- Drives the rotating thumb of a prosthetic hand through an overload clutch.
- Datum: the shoulder on the thumb's shaft. Beyond it the shaft is 5.97 mm across, and must turn inside this part when the clutch lets go.
- A hardened clutch plate, 13 mm across, faces it. The plate's flat lies 4.7 mm from the shoulder. A ridge across its diameter stands 0.5 mm proud, with a 0.6 mm crest and 30° flanks, and should seat 0.4 mm deep.
- Disc springs push the plate with 210 N seated and 285 N lifted.
- A hardened single-start right-hand worm, module 0.6, 20° pressure angle, 6.5 mm pitch diameter, 7.58 mm outside, thread thinned by 0.15 mm, crosses 10.6 mm from the shaft's axis and 2.3 mm from the shoulder; reduction 24:1.
- Thumb travel is 95°. The ridge turns with the thumb: at one stop one end of it stands 43° round from the worm, at the other stop its other end stands 42° from it. The drive gives 1.09 N m; the clutch lets go by 3 N m.
- The housing's recess is 17.2 mm across. Greased. 20 a year.

This gear slides on a steel worm and also on its own shaft, which suits bronze if the teeth can carry the load. The clutch caps it at 3 N m, or 417 N at the 7.2 mm pitch radius. On one tooth 4.6 mm wide, about 1.45 mm thick and 1.18 mm high, that is about 305 MPa, against a yield near 425 for hard-drawn phosphor bronze. No hardening is needed.

I turn a disc 16.6 mm across and 4.6 mm wide, ream it to 6 mm and hollow the rim round the worm. Ten gaps cover the 95° of travel; the rest of the rim stays solid.

The clutch groove is a V with 30° flanks, rounded at the bottom to about 0.5 mm depth. The ridge therefore bears on its flanks, not its crest. The groove crosses the face at an angle that brings both ends out in the solid part of the rim, so it weakens no tooth.

The model, in build123d:

```python
"""Turn wheel."""

import math
from functools import cache
from build123d import *

MODULE, WHEEL_TEETH, PRESSURE_ANGLE, SHIFT = 0.6, 24, 20, 0.25  # the shift thickens the wheel's teeth
WORM_D = 6.5
WORM_ADDENDUM = 0.9
THINNING = 0.15
TIP_ROOM = 0.15
WHEEL_WIDTH = 4.6
WHEEL_OD = 16.6
WHEEL_EDGE = 0.3
GAP_COUNT = 10
FIRST_GAP = -2.5
WORM_OD = WORM_D + 2 * WORM_ADDENDUM * MODULE
WHEEL_R = MODULE * WHEEL_TEETH / 2
CENTRES, THROAT_R, GAP_R = WHEEL_R + SHIFT * MODULE + WORM_D / 2, WORM_D / 2 - MODULE, WORM_OD / 2 + TIP_ROOM * MODULE
GAP_ANGLES = [(FIRST_GAP + k) * 360 / WHEEL_TEETH for k in range(GAP_COUNT)]
WHEEL_SEAT_D = 6
DETENT = 0.4
DETENT_CREST = 0.6
DETENT_ANGLE = 120
RAMP, RAMP_R = 30, 0.5  # slope of the ridge's and the groove's flanks, and the radius at their roots
RAMP_RISE = math.tan(math.radians(RAMP))
GROOVE_EDGE = DETENT_CREST / 2 + DETENT / RAMP_RISE
Z = Vector(0, 0, 1)


def polar(r, angle):
    return r * math.cos(math.radians(angle)), r * math.sin(math.radians(angle))


def outline(points):
    """A face from corners (u, v) or (u, v, radius)."""
    ends, edges = [], []
    for before, (u, v, *radius), after in zip(points[-1:] + points[:-1], points, points[1:] + points[:1]):
        corner = Vector(u, v)
        a, b = (Vector(*before[:2]) - corner).normalized(), (Vector(*after[:2]) - corner).normalized()
        half, r = math.acos(a.dot(b)) / 2, sum(radius)
        ends.append((corner + a * (r / math.tan(half)), corner + (a + b).normalized() * (r / math.sin(half) - r), corner + b * (r / math.tan(half))))
    for (start, middle, end), following in zip(ends, ends[1:] + ends[:1]):
        if (end - start).length > 1e-6:
            edges.append(Edge.make_three_point_arc(start, middle, end))
        if (following[0] - end).length > 1e-6:
            edges.append(Edge.make_line(end, following[0]))
    face = Face(Wire(edges))
    return face if face.normal_at().Z > 0 else -face


def prism(face, plane, start, end, mode=Mode.ADD):
    """Extrudes a sketch between two levels of a plane."""
    extrude(plane.offset(start) * face, end - start, dir=plane.z_dir, mode=mode)


def spun(profile, at=(0, 0, 0), along=Z, mode=Mode.ADD):
    """Revolves a profile of (diameter, height) about an axis."""
    plane = Plane(origin=at, z_dir=along)
    section = Face(Wire.make_polygon([plane.from_local_coords((d / 2, 0, h)) for d, h in profile]))
    revolve(section, Axis(at, along), mode=mode)


ACROSS = Location(Plane.YZ)  # lays the groove along x
SIDES = (-1, 1)


def gap_flanks(z, count=7):
    """Both flanks of a tooth gap on the first axis, so far from the wheel's middle. The gap follows the worm's round and lead, so the teeth bear across their width."""
    pressure, shift = math.radians(PRESSURE_ANGLE), SHIFT + (GAP_R - math.sqrt(GAP_R**2 - z**2)) / MODULE
    base, root, mouth = WHEEL_R * math.cos(pressure), WHEEL_R + (shift - WORM_ADDENDUM - TIP_ROOM) * MODULE, WHEEL_OD / 2 + MODULE
    involute = lambda r: math.degrees(math.tan(a := math.acos(min(base / r, 1))) - a)
    half = lambda r: math.degrees(math.pi / 2 - 2 * shift * math.tan(pressure) - THINNING / MODULE) / WHEEL_TEETH + involute(r) - involute(WHEEL_R)
    middle, radii = math.degrees(z * MODULE / WORM_D / WHEEL_R), [root + (mouth - root) * (k / (count - 1)) ** 1.5 for k in range(count)]
    return [[Vector(*polar(r, middle + side * half(r)), z) for r in radii] for side in SIDES]


@cache
def throated_wheel(first=0):
    """A rim turned hollow round the worm, with the gaps that its travel needs."""
    r, half = WHEEL_OD / 2, WHEEL_WIDTH / 2
    gap = Solid.make_loft([Wire([Edge.make_spline(a), Edge.make_line(a[-1], b[-1]), Edge.make_spline(b[::-1]), Edge.make_line(b[0], a[0])])
                           for k in range(-3, 4) for a, b in [gap_flanks(k * (half + 0.1) / 3)]])
    with BuildPart() as wheel:
        spun([(0, -half), (2 * (r - WHEEL_EDGE), -half), (WHEEL_OD, WHEEL_EDGE - half), (WHEEL_OD, half - WHEEL_EDGE), (2 * (r - WHEEL_EDGE), half), (0, half)])
        Torus(CENTRES, THROAT_R, mode=Mode.SUBTRACT)
        add([Rot(0, 0, angle) * gap for angle in GAP_ANGLES[first:]], mode=Mode.SUBTRACT)
    return wheel.part


@cache
def make_turn_wheel():
    """Free on its shaft: the V-groove across its face drives the clutch plate's ridge.
    The origin is on the axis, in the middle of the width: the shaft's shoulder is at z = 2.3, and the grooved face at z = -2.3."""
    blank, face = throated_wheel(), -WHEEL_WIDTH / 2
    groove = outline([(-GROOVE_EDGE, face), (GROOVE_EDGE, face), (0, face + GROOVE_EDGE * RAMP_RISE, RAMP_R)])
    with BuildPart() as wheel:
        add(blank)
        Hole(WHEEL_SEAT_D / 2)
        prism(groove, Plane(Rot(0, 0, DETENT_ANGLE) * ACROSS), -WHEEL_OD, WHEEL_OD, Mode.SUBTRACT)
    return wheel.part


result = make_turn_wheel()
```
